- Joins a gear motor to a thrust bearing's cup, inside an oil-filled can at sea pressure.
- Datum: the motor's front face, 42 mm across. It has a 25 x 2.5 mm centring boss and four M4 threads, 8 mm deep, on a 32 mm circle.
- The cup lies flat against the far side, 14 mm from the datum. A 4 mm dowel stands 5 mm out of it, 18.5 mm off the axis.
- A 20 mm hub turns in the middle, from 3.5 mm off the motor's face.
- The can is 46.5 mm inside; its 43 mm shoulder pushes the flange against the cup.
- Oil must pass from the 0.5 mm gap round the gearbox to the bearings beyond.
- Torque: 7.1 N m when the motor stalls.
- Two pieces a year.

The flange is a 14 mm thick disc, turned in 316. Its 46.3 mm diameter slides into the can and leaves a 1.65 mm ledge for the can's shoulder. The 25.1 mm seat for the motor's boss is cut in the same chucking as that rim, so the motor sits within 0.15 mm of the can's axis; in the 22 mm bore the hub has 1 mm of room all round.

The M4 heads lie in wells 5 mm deep, below the face that meets the cup. That leaves 9 mm under each head, and an M4 x 16 screw reaches 7 mm into the gearbox.

The dowel takes the stall torque: 7.1/0.0185 = 384 N. Its hole is 4.5 mm, so the flange drops on easily.

A slot 8 mm wide and 5 mm deep runs right across the motor's side, between the screws. It is deeper than the boss, so oil passes under that to the bore and the bearings.

CAD program (build123d, mm):

```python
"""Motor flange. The motor lies on z = 0. The can's shoulder presses the flange on the thrust cup, and a dowel takes the torque.

The slot leads the can's oil past the gearbox to the bearings and the shaft's seal beyond them, which so has the sea's pressure on both sides."""

from collections import namedtuple
from math import cos, radians, sin
from build123d import *

UP = (0, 0, 1)
DOWN = (0, 0, -1)
LOW = (Align.CENTER, Align.CENTER, Align.MIN)
MOTOR_FLANGE_T, MOTOR_FLANGE_BORE, MOTOR_WELL, MOTOR_DOWEL, MOTOR_DOWEL_X = 14, 22, (8, 5), (4, 10), 18.5
OIL_WAY_W, OIL_WAY_DEPTH = 8, 5  # a slot across the motor flange, between its screws
MOTOR_BOSS = (25, 2.5)
MOTOR_PCD = 32
CAN_D = 56
CAN_THREAD = 48
CAN_PITCH = 1.5
FIT_PLAY = 0.2  # of spigots that only guide
CLEAR = {3: 3.4, 4: 4.5, 5: 5.5, 6: 6.6, 8: 9, 10: 11}


def place(x=0, y=0, z=0, way=UP, across=None):
    """A location whose z axis points the given way."""
    return Plane(origin=(x, y, z), z_dir=way, x_dir=across).location


def bolt_circle(pcd, count, start=0):
    return [(pcd / 2 * cos(radians(start + 360 * k / count)), pcd / 2 * sin(radians(start + 360 * k / count))) for k in range(count)]


Drilling = namedtuple("Drilling", "at into d depth pitch blind reamed", defaults=(0, False, False))


def plain(at, into, d, depth, blind=False, reamed=False):
    return Drilling(at, into, d, depth, 0, blind, reamed)


def core_of(hole):
    """Diameter and depth of the drill; a blind thread is drilled three pitches deeper."""
    return (round(hole.d - hole.pitch, 1) if hole.pitch else hole.d), hole.depth + 3 * hole.pitch * hole.blind


def drill(holes):
    """Takes these holes out of the part being built."""
    for hole in holes:
        with Locations(place(*hole.at, way=hole.into)):
            Cylinder(hole.d / 2, hole.depth, align=LOW, mode=Mode.SUBTRACT)
            if hole.pitch and hole.blind:
                d, depth = core_of(hole)
                Cylinder(d / 2, depth, align=LOW, mode=Mode.SUBTRACT)


CAN_CORE_R = (CAN_THREAD - CAN_PITCH) / 2
MOTOR_FLANGE_R, MOTOR_SEAT = CAN_CORE_R - FIT_PLAY / 2, (MOTOR_BOSS[0] + 0.1, MOTOR_BOSS[1] + 0.5)
MOTOR_SCREWS = bolt_circle(MOTOR_PCD, 4, 45)
MOTOR_WELLS = [plain((*p, MOTOR_FLANGE_T), DOWN, *MOTOR_WELL, blind=True) for p in MOTOR_SCREWS]
MOTOR_FLANGE_HOLES = [plain((*p, MOTOR_FLANGE_T), DOWN, CLEAR[4], MOTOR_FLANGE_T) for p in MOTOR_SCREWS]
MOTOR_DOWEL_HOLE = plain((-MOTOR_DOWEL_X, 0, MOTOR_FLANGE_T), DOWN, CLEAR[MOTOR_DOWEL[0]], MOTOR_FLANGE_T)

with BuildPart() as flange:
    Cylinder(MOTOR_FLANGE_R, MOTOR_FLANGE_T, align=LOW)
    drill([plain((0, 0, 0), UP, MOTOR_FLANGE_BORE, MOTOR_FLANGE_T), plain((0, 0, 0), UP, *MOTOR_SEAT), *MOTOR_WELLS, *MOTOR_FLANGE_HOLES, MOTOR_DOWEL_HOLE])
    Box(OIL_WAY_W, CAN_D, OIL_WAY_DEPTH, align=LOW, mode=Mode.SUBTRACT)

result = flange.part
```
